A laser scanner must look out just above a robot's deck, while the only firm footing is the chassis below.

Datum: the scanner's axis on the chassis's top face.

- The scanner's underside sits at 110 mm. It is 44 mm in diameter, weighs 110 g and has two M3 threads 7 mm deep, at 15 mm to either side.
- Its lead, 3 mm thick, leaves downward 17 mm ahead of the axis.
- The chassis is 15 mm thick, with a 9 mm hole on the axis and a 4 mm reamed hole 8 mm behind it. It is reached from below.
- The heading must be right within 5° as assembled, and must not shift afterwards; software calibrates the rest.
- Someone may push the scanner's top, 165 mm up, with 100 N.
- Dry indoor use; 50 a year.

Nearly everything here is round about one axis, so I turn it from 6061 bar and then mill and drill the ends.

The stem is 24 mm. The scanner's M3 screws come up through the flange from below, and their 5.5 mm heads then clear the stem by 0.25 mm. A push of 100 N at 165 mm gives 16.5 N m, or about 12 MPa in the stem.

The flange is 40 mm across and 6 mm thick. A flat 12.5 mm ahead of the axis leaves the lead 3 mm of room.

One M8 thread, 18 mm deep, holds the foot. A pressed dowel 8 mm off the axis stops it turning. The screw has 0.5 mm of play in its hole, so the post's heading comes within 0.5 / 8 = 3.6°. The scanner's M3 screws have 0.2 mm in theirs, which adds 0.2 / 15 = 0.8°. Together that is 4.4°, within the 5° allowed. Anodising protects the surface.

The model, in FreeCAD:

```python
"""Lidar post."""

import FreeCAD as App
import Part
from FreeCAD import Vector

ANKLE_Z = 185
UP = Vector(0, 0, 1)
DOWN = Vector(0, 0, -1)


def turned(profile):
    """Revolves (diameter, z) corners about z."""
    points = [Vector(0, -d / 2, z) for d, z in profile]
    face = Part.Face(Part.makePolygon(points + points[:1]))
    return face.revolve(Vector(0, 0, 0), Vector(0, 0, 1), 360)


METRIC = {2.5: (0.45, 2.9, 4.5), 3: (0.5, 3.4, 5.5), 4: (0.7, 4.5, 7), 5: (0.8, 5.5, 8.5), 6: (1, 6.6, 10), 8: (1.25, 9, 13), 12: (1.75, 13, 18)}
TIGHT = 0.02  # a hole that grips a dowel is this much under the dowel's size


def drill(d, depth, point, direction):
    """A hole that goes from the point into the part."""
    return Part.makeCylinder(d / 2, depth, point, direction)


def tap(m, depth, point, direction):
    """Blind threads, with the core hole three pitches deeper."""
    return [
        drill(m, depth, point, direction),
        drill(round(m - METRIC[m][0], 2), depth + 3 * METRIC[m][0], point, direction),
    ]


PIN = 4  # the frame's dowels stand out by half their length


def pin_hole(over, point, direction):
    """Blind, reamed holes for those dowels: under size where they are pressed in, over size where they locate."""
    depth = PIN + 1 + (over > 0)
    return [
        drill(PIN + over, depth, point, direction),
        drill(PIN - 0.2, depth + 1.3, point, direction),
    ]


FOOT_DROP = 88
CHASSIS_Z = ANKLE_Z - FOOT_DROP  # its top
LIDAR_D = 44
LIDAR_Z = (207, 262)
LIDAR_SCREWS, LIDAR_THREAD, LIDAR_PIN, LIDAR_STEM, LIDAR_FLAT = [(-15, 0), (15, 0)], 18, 8, 24, 12.5


def lidar_post_profile():
    h = LIDAR_Z[0] - CHASSIS_Z
    return [(0, 0), (LIDAR_STEM - 1, 0), (LIDAR_STEM, 0.5), (LIDAR_STEM, h - 6), (39, h - 6), (40, h - 5.5), (40, h), (0, h)]


def make_lidar_post():
    """A dowel sets its heading; a flat on its flange leaves the scanner's lead free."""
    post = turned(lidar_post_profile())
    h = LIDAR_Z[0] - CHASSIS_Z
    cuts = [drill(3.4, 6, Vector(x, y, h), DOWN) for x, y in LIDAR_SCREWS]
    cuts += tap(8, LIDAR_THREAD, Vector(0, 0, 0), UP)
    cuts += pin_hole(-TIGHT, Vector(0, LIDAR_PIN, 0), UP)
    cuts.append(Part.makeBox(40, LIDAR_D - LIDAR_FLAT, LIDAR_Z[0], Vector(-20, -LIDAR_D, 0)))
    for c in cuts:
        post = post.cut(c)
    return post.removeSplitter()


result = make_lidar_post()
Part.show(result)
```
